A fitter reaches the screws inside a robot's shoulder housing through a window on top, and this lid closes it against coolant mist and dust. Measured from the housing's level axis and mid-plane, the lid lies in a cast recess whose floor has a 74 mm radius and spans 62.9° to each side of the top and 60.2 mm to each side of the middle, with M4 threads at ±53° and ±37 mm; the floor may stray by 0.8 mm, and a soft seal, held at 4 mm by a spacer at each screw, lies on it. The housing round it has an 80 mm radius, which the lid itself should not overtop, and 300 lids a year are wanted.

With 4 mm of seal on a 74 mm floor, the lid's inside radius is 78 mm. A 2 mm sheet then ends at 80 mm, flush with the housing.

The curve is a single cylinder, so a flat blank of about 171 × 118 mm is laser cut in 5052-H32 and rolled. That needs no tool of its own. The lid spans 62° to each side and is 118 mm wide, which leaves about 1.2 mm all round in the recess for the casting's scatter.

Four 4.5 mm holes match the threads. The lid rests on the seal's spacers at the screws, so tightening them doesn't dent the sheet into the soft seal. The edges are tumbled before painting, because a hand meets them whenever the lid comes off.

The part in FreeCAD (millimetres):

```python
"""Turret lid."""

import math
import FreeCAD as App
import Part
from FreeCAD import Vector

THICK_GASKET = 4
CLEAR = {3: 3.4, 4: 4.5, 5: 5.5, 6: 6.6, 8: 9, 10: 11}
BARREL_R = 80
LID_HALF, LID_ANGLE, LID_T, LID_SCREW_ANGLE, LID_SCREW_Y = 59, 62, 2, 53, 37
LID_SEAT_R = BARREL_R - LID_T - THICK_GASKET


def clearance(places, size, depth):
    """Clearance holes from 1 above each (point, outward direction) to 1 below the depth."""
    return [Part.makeCylinder(CLEAR[size] / 2, depth + 2, point + out, -out) for point, out in places]


LID_SCREWS = []
for a in (LID_SCREW_ANGLE, -LID_SCREW_ANGLE):
    out = Vector(math.sin(math.radians(a)), 0, math.cos(math.radians(a)))
    for y in (LID_SCREW_Y, -LID_SCREW_Y):
        LID_SCREWS.append((Vector(0, y, 0) + out * (LID_SEAT_R + THICK_GASKET + LID_T), out))


def lid_band(angle, half, radius, thickness):
    """A sheet rolled about the housing's level axis, which is Y here."""
    section = Part.Face(Part.makePolygon([
        Vector(0, -half, radius),
        Vector(0, half, radius),
        Vector(0, half, radius + thickness),
        Vector(0, -half, radius + thickness),
        Vector(0, -half, radius),
    ]))
    section.rotate(Vector(0, 0, 0), Vector(0, 1, 0), -angle)
    return section.revolve(Vector(0, 0, 0), Vector(0, 1, 0), 2 * angle)


LID_HOLES = clearance(LID_SCREWS, 4, THICK_GASKET + LID_T)

lid = lid_band(LID_ANGLE, LID_HALF, LID_SEAT_R + THICK_GASKET, LID_T)
for hole in LID_HOLES:
    lid = lid.cut(hole)

result = lid
Part.show(result)
```
